Select and lay out the part that turns mains into pulsing direct current in a 400 W supply. The mains is 100 to 240 V, and the current reaches 5 A at the low end.

Datum: the board's surface and the middle of a row of four 1.5 mm holes, 5.08 mm apart. A shared heat sink's flat face stands 2.6 mm behind the row, with a tapped M3 hole 16 mm above the board, on the row's middle. The sink is bare metal and carries other devices too, so the part must insulate itself.

A fin crosses 21.6 mm above the board. The neighbours on either side begin 12.9 mm from the middle. In front, 6.4 mm is free from the row up to 4.5 mm above the board, where a pin header stands, and 8.9 mm higher up. The board is 1.6 mm thick and is soldered on its far side. Quantity: 60,000 a year.

All four diodes come in one flat moulded package, a catalogue GBU type, so one screw cools them all. The 600 V, 8 A grade covers the 340 V peak of a 240 V mains and the 5 A input. I expect 7 W of loss at 100 V, which is why its whole back lies on the sink.

The body is 22 mm wide and 3.5 mm thick. It stands from 2 to 20.5 mm above the board, so it passes 1.1 mm under the fin and stays 1.9 mm from its neighbours. A 3.4 mm hole at 16 mm takes the M3 screw. The plastic case insulates, so thermal paste is enough and no washer is needed.

Four 1.2 mm leads at 5.08 mm pitch drop into the 1.5 mm holes and stand 1.4 mm out of the far side for soldering.

The model, in OpenSCAD:

```openscad
// Bridge.

$fn = 96;

SCREW_HOLE = 3.4;
PCB = 1.6;
DEVICE_Z = 16;
DEVICE_BACK = 2.6;
BRIDGE_T = 3.5;
LEAD_OUT = 1.4;
LEADS = [for (u = [-1.5, -0.5, 0.5, 1.5]) [u * 5.08, 0]];     // u and v, in the order of the pin numbers
LEAD_D = 1.2;

eps = 0.01;

module bridge() {
    difference() {
        translate([-11, DEVICE_BACK - BRIDGE_T, 2])
            cube([22, BRIDGE_T, 18.5]);
        translate([0, DEVICE_BACK + eps, DEVICE_Z])
            rotate([90, 0, 0])
                cylinder(d = SCREW_HOLE, h = BRIDGE_T + 2 * eps);
    }
}

module leads() {
    for (p = LEADS)
        translate([p[0], p[1], -(PCB + LEAD_OUT)])
            cylinder(d = LEAD_D, h = 2 + PCB + LEAD_OUT + eps);
}

union() {
    bridge();
    leads();
}
```
